Pleated bellows keep silicon slurry off a dicing saw's slide, and each of their four end frames needs a seal where it is screwed down: 800 seals a year. The frame, of 1.21 stainless sheet, laps over a folded plate's flat top and turns down over its face, 18 deep. From the fold's outer face, the bend takes up the first 3 and the lap ends at 14. It is 264 long, and three M3 screws pass through it 9 from the fold, at the middle and 120 to each side. The joint closes to a gap of 0.8. Water with silicon and a little surfactant splashes on it and is hosed off daily, without pressure.

Splashed water without pressure needs only a light, even squeeze. A strip of soft closed-cell EPDM sponge 1 thick closes to the gap of 0.8, a squeeze of 20%. That takes about 0.05 MPa, or 145 N in all, which the thin frame, stiffened by its turned-down side, can hold between screws 120 apart. Solid EPDM would take at least 0.8 MPa, or 2300 N, and several times that where the plates grip it, and the lap would lift between the screws. So light a load does not lock the screws: they are turned only until the gap is 0.8, and held by threadlocker. EPDM stands water and surfactant for years.

The strip covers the flat part of the lap alone: it begins where the bend ends, 3 from the fold, and stops flush with the edge at 14. Over the bend the plate falls away, so rubber there would hardly be squeezed. That makes it 11 wide and 264 long.

Three holes of 3.4 let the screws through and also hold the strip in place while the frame goes on. At least 3 of rubber remains beside each hole. It is laser-cut from sheet, with no tool to make or keep.

The model, in OpenSCAD:

```openscad
// Bellows gasket. X runs from the fold's outer face, Y from the lap's middle, and Z from the floor under the machine.

$fn = 96;

SHEET = 1.52;
DECK_UNDER = 845;
DECK_TOP = DECK_UNDER + SHEET;
LAP_W = 14;
LAP_HALF = 132;  // half the lap's length
GASKET_T = 1;  // the gasket free
CLEARANCE = 3.4;  // M3
BELLOWS_SCREWS = [for (y = [-120, 0, 120]) [9, y]];
eps = 0.01;

// Clearance holes.
module clear(screws) {
    for (place = screws)
        translate([place[0], place[1], DECK_TOP - eps])
            cylinder(d = CLEARANCE, h = GASKET_T + 2 * eps);
}

difference() {
    translate([2 * SHEET, -LAP_HALF, DECK_TOP])
        cube([LAP_W - 2 * SHEET, 2 * LAP_HALF, GASKET_T]);
    clear(BELLOWS_SCREWS);
}
```
